An acoustic modem, Ø140 mm and 26 kg with its guard, stands upright on the front of a lander in two saddles 265 mm apart, each fixed to a 12 mm thick aluminium pad with M8 threads 100 mm apart. The modem's axis lies 88 mm in front of the pad, and a steel strap closes each saddle: its feet are 3 mm thick, lie 67 mm from the pad and take M8 screws 200 mm apart. At twice the weight a saddle carries 255 N along the modem and 169 N away from the pad, in sea water for a year; four are needed a year.

Acetal keeps the modem's metal case off the painted frame, takes up little water and holds a thread. The block is milled from plate, 236 × 65 × 40 mm, with a Ø140 mm seat that leaves 18 mm behind the modem.

It is 65 mm high, 2 mm short of the strap's feet, so the strap's screws can pull the modem into the seat. Friction there carries the load along the axis.

The screws to the pad have to lie under the modem. Ø20 mm counterbores go down to an 8 mm floor, where an M8 × 20 with its washer reaches 10.4 mm into the 12 mm pad. The head's top is 17.6 mm from the pad and the seat is at least 30 mm from it there, so they can't touch.

The strap's M8 threads are 25 mm deep, about three diameters, because plastic threads need the length. They are drilled in a jig after milling.

The part in CadQuery (millimetres):

```python
"""Medium saddle: x across, y from the pad's face toward the modem ("up" here), z along the modem."""

import cadquery as cq

BOTH = (-1, 1)
PITCH = {3: 0.5, 4: 0.7, 5: 0.8, 6: 1, 8: 1.25, 12: 1.75, 16: 2, 20: 2.5}
TAP_DRILL = {3: 2.5, 4: 3.3, 5: 4.2, 6: 5, 8: 6.8, 12: 10.2, 16: 14, 20: 17.5}
CLEAR = {3: 3.4, 4: 4.5, 5: 5.5, 6: 6.6, 8: 9, 12: 13.5, 16: 17.5}

MEDIUM = (140, 200, 88, 40, 100)  # modem's diameter, pitch of the strap's screws, pad to axis, width along the axis, pitch of the screws to the pad
SADDLE_H = 65
SADDLE_EDGE = 18
SADDLE_FLOOR = 8
COUNTERBORE = 20


def across(pitch):
    """Points on the upper face, whose local y runs along the part's x."""
    return [(0, s * pitch / 2) for s in BOTH]


def seat_block(length, height, width, seats):
    """A block with round (x, y, diameter) seats in its upper face."""
    block = cq.Workplane("XY").box(length, height, width, centered=(True, False, True))
    for x, y, d in seats:
        block = block.cut(cq.Workplane("XY").center(x, y).circle(d / 2).extrude(width, both=True))
    return block


d, pitch, centre, width, fixing = MEDIUM
top = cq.Workplane("ZX", origin=(0, SADDLE_H, 0))

result = seat_block(pitch + 2 * SADDLE_EDGE, SADDLE_H, width, [(0, centre, d)])

# Tapped holes from above for the strap's screws
thread = 25
result = (
    result.copyWorkplane(top)
    .pushPoints(across(pitch))
    .hole(TAP_DRILL[8], thread + 2 * PITCH[8])
    .copyWorkplane(top)
    .pushPoints(across(pitch))
    .hole(8, thread)
)

# Counterbored holes for the screws to the pad
result = (
    result.copyWorkplane(top)
    .pushPoints(across(fixing))
    .cboreHole(CLEAR[8], COUNTERBORE, SADDLE_H - SADDLE_FLOOR)
)
```
